- Guides a post that keeps a robot's lift frame upright over 60 mm of travel, and forms its upper stop.
- Datum: column axis and the top of a 6 mm floor plate.
- Floor plate: 40 mm hole. Beside it stands a vertical web whose face is 21 mm from the axis. Both belong to a welded chassis.
- Guide bush: 28 mm outside, 20 long, pressed in from above; its flange, 36 mm across, sits at height 145.
- Post: 24.9 mm, put in from below. Its head is 31 mm and carries a 32 mm rubber buffer, whose top is at height 39 with the lift down.
- Load: about 1.3 kN sideways at the bush.
- The bush's seat must still be round and true once the column is fixed in the chassis.
- 3,000 a year.

Welding next to a precise bore is the problem here, so the shape keeps the two apart. The column is 44 mm across at the foot, with a flat milled 21 mm from the axis for the web's seam. For the top 44 mm it narrows to 38 mm. That neck stands 2 mm clear of the web and carries the bush, away from both welds.

I turn it from S355 hollow bar, which welds well, and bore the seat true to the outside. A 39.4 mm spigot, 4 mm long, centres the column in the floor plate, and its shoulder squares it up.

Inside, the lower bore is 34 mm, so head and buffer pass from below. At height 99 it steps down to 28 mm. The buffer starts at 39 and meets that step after exactly 60 mm.

At the foot the side load gives 1.3 kN × 135 mm over 5,380 mm³, about 33 MPa.

CAD program (FreeCAD, mm):

```python
"""Guide column. Its spigot and shoulder set it in the floor plate. It is welded there and, by its flat, to a web; the neck with the bush's seat stays clear of both seams."""

import FreeCAD as App
import Part
from FreeCAD import Vector

FLOOR_Z = 27
FLOOR_T = 6
BED_Z = FLOOR_Z + FLOOR_T
STROKE = 60
PLATE_Z = 182
GUIDE_D = 25
GUIDE_BORE = 28
GUIDE_SINK = 6
COLUMN_D = 44
COLUMN_BORE = 34
COLUMN_TOP = 178
COLUMN_FLAT = 21
COLUMN_SPIGOT = (39.4, 4)
COLUMN_NECK = (38, 44)
BUFFER = (32, GUIDE_D - 1, 4)
FAR = 700


def block(x0, x1, y0, y1, z0, z1):
    return Part.makeBox(x1 - x0, y1 - y0, z1 - z0, Vector(x0, y0, z0))


def turned(profile):
    """A profile of (radius, z) revolved about z."""
    points = [Vector(r, 0, z) for r, z in profile]
    face = Part.Face(Part.makePolygon(points + points[:1]))
    return face.revolve(Vector(0, 0, 0), Vector(0, 0, 1), 360)


COLUMN_HEIGHT, GUIDE_TOP, GUIDE_LENGTH, GUIDE_HEAD = COLUMN_TOP - BED_Z, PLATE_Z + GUIDE_SINK, 125, 5
BUFFER_Z = GUIDE_TOP - GUIDE_LENGTH + GUIDE_HEAD
COLUMN_STOP = BUFFER_Z + BUFFER[2] + STROKE - BED_Z
COLUMN_INSIDE = [(GUIDE_BORE / 2 + 1, COLUMN_HEIGHT), (GUIDE_BORE / 2, COLUMN_HEIGHT - 1), (GUIDE_BORE / 2, COLUMN_STOP), (COLUMN_BORE / 2, COLUMN_STOP), (COLUMN_BORE / 2, -COLUMN_SPIGOT[1])]
COLUMN_OUTSIDE = [(COLUMN_SPIGOT[0] / 2, -COLUMN_SPIGOT[1]), (COLUMN_SPIGOT[0] / 2, 0), (COLUMN_D / 2, 0), (COLUMN_D / 2, COLUMN_HEIGHT - COLUMN_NECK[1]),
                  (COLUMN_NECK[0] / 2, COLUMN_HEIGHT - COLUMN_NECK[1] + 3), (COLUMN_NECK[0] / 2, COLUMN_HEIGHT)]

part = turned(COLUMN_OUTSIDE + COLUMN_INSIDE)
part = part.cut(block(-FAR, FAR, COLUMN_FLAT, FAR, 0, FAR))

result = part
Part.show(result)
```
